A magnet rotor needs a ring at each end. The ring closes the end, supports the thin sleeve round the magnets, and gives the balancing bench somewhere to add weight at any angle.

Everything is centred on the shaft's axis. The shaft's seat is 18.04 mm across, and the ring must stay put on it without screws. The core is 27.6 mm across, and the twenty magnets round it, in two rows of ten, reach 33.55 mm. The sleeve's bore is 33.6 mm. Beyond each end of the core, the shaft's seat and the sleeve run on for 2 mm. At the front, the outer 1.1 mm of the seat is a grinding relief, so the ring there grips the shaft over 0.9 mm only.

The rotor turns at up to 6000 rpm and may reach 120 °C. The ring touches the magnets' ends and must not short their flux. Each motor takes two, so we need 100,000 a year.

Steel would link neighbouring poles at the magnets' ends, so the ring is brass. It is flat and needed in large numbers, which suits stamping from 2 mm strip. The bore is then sized to 18.00 mm. That gives 0.04 mm of interference on the shaft.

The outside is 33.55 mm, level with the magnets, and leaves a glue line of 0.025 mm under the sleeve.

Ten 3 mm holes on a 25.8 mm circle take balancing putty. At 6000 rpm anything there feels about 5100 m/s², and the hole's outer wall holds the putty against it. The circle leaves 2.4 mm of metal both inside and outside the holes, more than the strip's thickness, so they pierce cleanly. Adding putty also leaves no chips near the magnets, as drilling would.

The model, in CadQuery:

```python
"""Balance ring."""

import cadquery as cq

POLES = 10
ROTOR_D = 34
SLEEVE_T = 0.2
BOND = 0.025  # glue line
ROTOR_BORE = 18
BALANCE_T = 2
BALANCE_HOLE_D = 3
BALANCE_PCD = 25.8

result = (
    cq.Workplane("XY")
    .circle(ROTOR_D / 2 - SLEEVE_T - BOND)
    .circle(ROTOR_BORE / 2)
    .polarArray(BALANCE_PCD / 2, 0, 360, POLES)  # for balancing putty
    .circle(BALANCE_HOLE_D / 2)
    .extrude(BALANCE_T)
)
```
